One shaft carries the blades of all three poles of a 690 V changeover switch, 40.5 mm apart, and turns 45 degrees each way from off in 30.2 mm bores between the pole chambers. In each pole two blades, 10 × 2.28 mm, cross it 3.04 mm apart, each backed by a 0.61 mm leaf spring that bears outward with 40 N, 7 mm from the pole's middle; blades and leaves slide in lengthwise and have notches 3.3 mm long that leave 7.6 mm of width. Measured from the middle pole, a steel hub at −55.25 mm drives it by a cross 4.2 mm high with 7 mm wide arms, 23 mm long square to the blades and 21.5 mm along them, the latter 1.5 mm off centre, and lugs from 56.8 to 63.1 mm can stop a 10 mm bar, square to the blades, against 13.2 Nm; it faces arcs and 8 kV impulses, and 50,000 are needed yearly.

The three poles must move as one and stay insulated from each other, so the rotor is a single compression moulding in BMC, a glass-filled polyester that stands arcs and heat. It is pressed across its axis, which forms the blade windows directly; a slide at each end forms the hub's socket and the stop tongue.

Each window is 14 mm long, and the two leaves bear on its opposite ends. Their 40 N forces therefore cancel inside the moulding and put no thrust on the housing. Ribs 1.2 mm high sit in the notches and keep the blades from sliding out. A 3.6 mm gap in the ribs lets each blade in.

The journals are 30 mm in diameter and the waists in the chambers 29.6 mm. Hollows between the windows thin the heavy sections and leave a 3 mm web. About 3 mm of solid BMC separates the steel cross from the first window. The off-centre socket accepts the hub one way only, and the 9.96 mm tongue meets the lugs before an overpull reaches the contacts.

The model, in build123d:

```python
"""Rotor. One moulding for all poles. Both leaves of a pole bear on the ends of one window, so they put no thrust on the housing."""

from build123d import *

PITCH = 40.5
POLES = (-PITCH, 0, PITCH)
DRAFT = 0.6
FIT, SEAT, RUN = 0.1, 0.15, 0.3  # play of a close fit, of a seat in a moulding, and of what moves or is cut from sheet
PAST = 4  # by which a cut runs out beyond the piece
END = 63.1
WINDOW_W = 25.2
END_POCKET, DETENT_H = 6.2, 8  # depths of the hollows under the far and the drive bracket
END_PARTING = END - END_POCKET - FIT
DRUM_D, WAIST_D, SLOT_FLOOR, CORE_L = 30, 29.6, 7, 11  # the waists lie in the chambers, the journals between them
END_PLAY = 0.3  # the rotor floats so far each way: toward the hub and its bracket, and toward the far section's lugs
RIB_L, RIB_H, RIB_GAP = 3, 1.2, (2.7, 6.3)  # blades and leaves go in through the gap, and their notches drop over the ribs
BLADE_W = 10
DOG_L, DOG_W, DOG_H, DOG_SHIFT = 23, 7, 4.2, 1.5  # the hub's cross goes into the rotor one way only
STOP_W, STOP_PLAY = 10, 0.04  # the rotor's tongue meets two lugs of the far section at each end of the throw
HUB_BACK = DETENT_H - SEAT - END


def disc(d):
    with BuildSketch() as sketch:
        Circle(d / 2)
    return sketch.sketch


def ring(outside, bore, height):
    with BuildPart() as part:
        with BuildSketch():
            Circle(outside / 2)
            Circle(bore / 2, mode=Mode.SUBTRACT)
        extrude(amount=height)
    return part.part


def drafted(sketch, z0, z1, draft=DRAFT):
    """The sketch extruded from z0 to z1, narrowing by the draft."""
    neutral = Plane((0, 0, z0), z_dir=(0, 0, z1 - z0))
    prisms = [Solid.extrude(Pos(0, 0, z0) * face, (0, 0, z1 - z0)) for face in sketch.faces()]
    return [p.draft(p.faces().filter_by(Plane.XY, reverse=True), neutral, draft) for p in prisms]


ROTOR_FROM, ROTOR_TO = HUB_BACK + END_PLAY - SEAT, END_PARTING - END_PLAY


def dog(play):
    with BuildSketch() as sketch:
        Rectangle(DOG_L + 2 * play, DOG_W + 2 * play)
        with Locations((DOG_SHIFT, 0)):
            Rectangle(DOG_W + 2 * play, DOG_L - DOG_SHIFT + 2 * play)
        fillet(sketch.vertices(), 1)
    return sketch.sketch


def dog_socket():
    return drafted(dog(FIT), ROTOR_FROM, ROTOR_FROM + DOG_H + RUN)


def across(length, middle):
    """A hole across the rotor, cored from both sides down to the middle sketch."""
    with BuildSketch() as sketch:
        Rectangle(BLADE_W + 2 * FIT, length)
    with BuildPart() as hole:
        for way in (1, -1):
            add(drafted(sketch.sketch, way * RIB_L / 2, way * (DRUM_D / 2 + 1), -DRAFT))
        if middle:
            extrude(middle, RIB_L / 2, both=True)
    return hole.part.rotate(Axis.X, 90)


with BuildSketch() as between_ribs:
    Rectangle(BLADE_W + 2 * FIT - 2 * RIB_H, 2 * SLOT_FLOOR)
    with Locations((0, sum(RIB_GAP) / 2)):
        Rectangle(BLADE_W + 2 * FIT, RIB_GAP[1] - RIB_GAP[0])
with BuildSketch() as tongue:
    Circle(DRUM_D / 2 - FIT)
    Rectangle(DRUM_D, STOP_W - STOP_PLAY, mode=Mode.INTERSECT)
window, coring = across(2 * SLOT_FLOOR, between_ribs.sketch), across(CORE_L, None)
with BuildPart() as rotor:
    extrude(Pos(0, 0, ROTOR_FROM) * disc(DRUM_D), ROTOR_TO - ROTOR_FROM)
    add(drafted(tongue.sketch, ROTOR_TO, END - END_PLAY - SEAT))
    add([Pos(0, 0, z - WINDOW_W / 2) * ring(DRUM_D + PAST, WAIST_D, WINDOW_W) for z in POLES], mode=Mode.SUBTRACT)
    add([Pos(0, 0, z) * window for z in POLES] + [Pos(0, 0, z + PITCH / 2) * coring for z in POLES[:-1]], mode=Mode.SUBTRACT)
    add(dog_socket(), mode=Mode.SUBTRACT)

result = rotor.part
```
